A shaker's platform, 1.6 kg in all, runs round a circle of 1.5 mm radius at up to 1,500 rpm. Design the weight that turns opposite it, so that the machine stays put on the bench.

- It sits on a hub 17.97 mm across, on the motor's axis. The platform's offset is toward +y.
- Take z = 0 at the top of the fixed plate below. The hub ends at z = 11 and the platform's bearing starts at z = 12. Keep 1 mm from both plate and bearing.
- The hub has a 4.1 mm cross hole on the +y side, at z = 6, which leads to a flat on the motor shaft. Weight and hub must both be locked to that flat.
- Cranks on fixed axes stand round it; their nearest faces are 42.5 mm from the axis. Leave at least 3 mm.
- Balance 100 to 120% of the platform. The weight turns below the platform, so some excess reduces rocking.
- We need 2,000 a year.

The platform's unbalance is 1.6 kg × 1.5 mm = 2.4 kg mm, and the weight has to match it in a space 12 mm high. Steel plate 10 mm thick uses that height and leaves 1 mm above and below.

A flat shape with one hole suits laser cutting. It is a 150° sector of 38 mm radius, which clears the cranks by 4.5 mm, joined to an eye of 15 mm radius round the hub. Sector and flanks less the eye's upper half give (35,300 + 500 − 2,250) mm³ × 10 mm × 7.85 × 10⁻⁶ kg/mm³ = 2.6 kg mm. At 157 rad/s that pulls with 65 N against the platform's 59 N, or 110%.

The eye is reamed to 18 mm. Its wall is 6 mm thick and carries an M4 thread at mid-height on the +y side. The set screw passes through the hub's hole to the flat, so it fixes the weight's height and angle and locks both parts. Zinc plating protects the steel.

The model, in build123d:

```python
"""Counterweight. It slips over the hub. Its set screw passes through the hub's hole, which sets height and angle, and clamps both to the shaft's flat. Here z = 0 is the weight's underside, 1 mm above the top of the fixed plate."""

from math import cos, radians, sin, tan
from build123d import *

CUT = Mode.SUBTRACT
WEIGHT_R, WEIGHT_EYE, WEIGHT_T, WEIGHT_ANGLE, WEIGHT_BORE = 38, 15, 10, 150, 18


def pegs(places, d, z0, z1, draft=0, mode=Mode.ADD, on=Location(), d1=None):
    """Round pegs from z0 to z1, which narrow by the draft, or to d1."""
    d1 = d - 2 * abs(z1 - z0) * tan(radians(draft)) if d1 is None else d1
    axis = Plane((0, 0, z0), z_dir=(0, 0, z1 - z0))
    peg = Solid.make_cylinder(d / 2, abs(z1 - z0), axis) if d1 == d else Solid.make_cone(d / 2, d1 / 2, abs(z1 - z0), axis)
    add([on * Pos(*p) * peg for p in places], mode=mode)


def holes(places, d, z0, z1, draft=0, on=Location(), d1=None):
    pegs(places, d, z0, z1, draft, CUT, on, d1)


WEIGHT_X, WEIGHT_Y = WEIGHT_R * sin(radians(WEIGHT_ANGLE / 2)), -WEIGHT_R * cos(radians(WEIGHT_ANGLE / 2))

with BuildPart() as weight:
    with BuildSketch():
        with BuildLine():
            ThreePointArc((-WEIGHT_X, WEIGHT_Y), (0, -WEIGHT_R), (WEIGHT_X, WEIGHT_Y))
            Line((WEIGHT_X, WEIGHT_Y), (WEIGHT_EYE, 0))
            ThreePointArc((WEIGHT_EYE, 0), (0, WEIGHT_EYE), (-WEIGHT_EYE, 0))
            Line((-WEIGHT_EYE, 0), (-WEIGHT_X, WEIGHT_Y))
        make_face()
    extrude(amount=WEIGHT_T)
    holes([(0, 0)], WEIGHT_BORE, 0, WEIGHT_T)
    holes([(0, 0)], 4, 0, WEIGHT_EYE, on=Location((0, 0, WEIGHT_T / 2), (-90, 0, 0)))

result = weight.part
```
